Between the small motor and the swinging camera head there is a gap to bridge with one gear. All three axes lie in line. The head's gear has 82 teeth and stands 34 mm from the idler's axis; the steel motor pinion has 18 teeth and stands 21.2 mm away on the other side. Module is 0.4, pressure angle 20°.

The idler turns on a fixed, hardened 4 mm pin, 5 mm high. It lives in a closed pocket 6 mm deep, whose side walls are 19 mm from the line of axes. Measured from the pocket floor, the head's gear occupies 0.55 to 5.55 mm and the pinion 0.5 to 5.5 mm.

A clutch limits the head's torque to 1.3 N m. The head turns at 35° per second, back and forth. The pocket is greased and filled with dry gas. Make 60 a year.

Both centre distances give the same answer: 88 teeth, 36 mm over the tips, which leaves 1 mm to the pocket's walls.

The tooth force is 1.3 / 0.0164 = 79 N. Both meshes push the idler the same way, so the pin carries 158 N. The gear turns only about 33° per second, so it needs no separate bearing. Phosphor bronze can run straight on the hardened pin at about 158 / (4 x 4) = 10 MPa, with grease. Tooth bending is about 79 / (5 x 0.4 x 0.44) = 90 MPa, which the bronze also bears.

The gear is 5.5 mm wide. Pocket floor and cover keep it in place with 0.5 mm of total play, and no clip is needed. The 4.05 mm bore has a 0.3 mm chamfer at each end. The blank is turned and then hobbed.

CAD program (CadQuery, mm):

```python
"""Swing idler."""

import math
import cadquery as cq

FINE_MODULE = 0.4
SWING_IDLER_TEETH = 88
PINION_ROOM = 6
BACKLASH = 0.08  # times the module


def polar(r, degrees):
    return r * math.cos(math.radians(degrees)), r * math.sin(math.radians(degrees))


def spur(module, teeth):
    """Involute teeth of 20 degrees, one of them on +x."""
    pitch = module * teeth / 2
    base, root, tip = pitch * math.cos(math.radians(20)), pitch - 1.25 * module, pitch + module

    def involute(r):
        a = math.acos(min(base / r, 1))
        return math.degrees(math.tan(a) - a)

    def half(r):
        return 90 / teeth - math.degrees(BACKLASH * module / 2 / pitch) + involute(pitch) - involute(r)

    outline = cq.Workplane("XY").moveTo(*polar(root, -half(root)))
    for k in range(teeth):
        a = k * 360 / teeth
        outline = (
            outline
            .threePointArc(polar(pitch, a - half(pitch)), polar(tip, a - half(tip)))
            .threePointArc(polar(tip, a), polar(tip, a + half(tip)))
            .threePointArc(polar(pitch, a + half(pitch)), polar(root, a + half(root)))
            .threePointArc(polar(root, a + 180 / teeth), polar(root, a + 360 / teeth - half(root)))
        )
    return outline.close()


module = FINE_MODULE
teeth = SWING_IDLER_TEETH
width = PINION_ROOM - 0.5
hole = 4.05

gear = spur(module, teeth).extrude(width)
gear = gear.faces(">Z").workplane(origin=(0, 0, width)).hole(hole)
gear = gear.faces("<Z or >Z").edges(cq.selectors.RadiusNthSelector(0)).chamfer(0.3)

result = gear
```
